- Gives a small toy robot its grip on hard floors and carpet.
- Datum: the wheel's inner face, z outward along its axle. The axle is to lie 13.5 mm above the floor.
- Rim to fit: 22 mm diameter from z 0.9 to 7.2, with a bead round its middle at z 4.05. The bead is 23.4 mm across, 1.0 mm wide on top and 1.8 mm at its foot.
- Housing round the wheel: 28.8 mm diameter at z 0, narrowing to 28.0 mm at z 7.8.
- It must go on by hand or with a simple cone, and stay on without adhesive.
- Load: about 1.4 N in use and 28 N when the toy is pressed down; up to 15 mN m of drive before it slips.
- Yearly need: 200,000.

Grip without adhesive calls for a soft ring that is stretched on. I mould it in TPE, which cycles like the other plastics and can be stripped off a core despite the groove inside.

The bore copies the rim, bead included, but 0.25 mm smaller on the radius. That is a stretch of 2.3 %: it goes on easily and keeps a steady squeeze, while the groove over the bead stops it walking off sideways.

The outside is moulded at 26.6 mm. The tyre is then 2.55 mm thick over the plain rim and about 1.85 mm over the bead. Stretching pushes the tread out by some 0.2 mm on the radius, to 27 mm across, which is twice the axle's height. At the outer edge the housing's radius is 14.0 mm, so 0.5 mm is left there, and the edges, rounded with 0.8 mm, gain a little more. The tread is plain and covers the rim's whole 6.3 mm.

Moulded at 27 mm, the tyre would be about 27.4 mm across once it is on the rim, and would hold the axle 13.7 mm above the floor, 0.2 mm too high.

The model, in CadQuery:

```python
"""Tyre."""

import cadquery as cq

AXLE = (29.7, 13.5)
TYRE_D = 2 * AXLE[1]  # on its rim
RIM_D = 22
TYRE_FROM = 0.9
TYRE_TO = 7.2
TYRE_STRETCH = 0.25  # on the radius: the tyre grips its rim
TYRE_GROWTH = 0.2  # on the radius: the stretch pushes the tread out by this, so it is moulded smaller
TREAD_R = 0.8

TYRE_MID = (TYRE_FROM + TYRE_TO) / 2
RIM = [(RIM_D / 2 + out, z) for out, z in ((-0.05, TYRE_FROM), (0, TYRE_MID - 0.9), (0.7, TYRE_MID - 0.5), (0.68, TYRE_MID + 0.5), (0, TYRE_MID + 0.9), (-0.05, TYRE_TO))]  # a bead keeps the tyre on


def make_tyre():
    tread = TYRE_D / 2 - TYRE_GROWTH
    bore = [(r - TYRE_STRETCH, z) for r, z in RIM]
    return (
        cq.Workplane("XZ")
        .moveTo(*bore[0])
        .lineTo(tread - TREAD_R, TYRE_FROM)
        .tangentArcPoint((tread, TYRE_FROM + TREAD_R), relative=False)
        .lineTo(tread, TYRE_TO - TREAD_R)
        .tangentArcPoint((tread - TREAD_R, TYRE_TO), relative=False)
        .polyline(bore[:0:-1], includeCurrent=True)
        .close()
        .revolve(360, (0, 0), (0, 1))
    )


result = make_tyre()
```
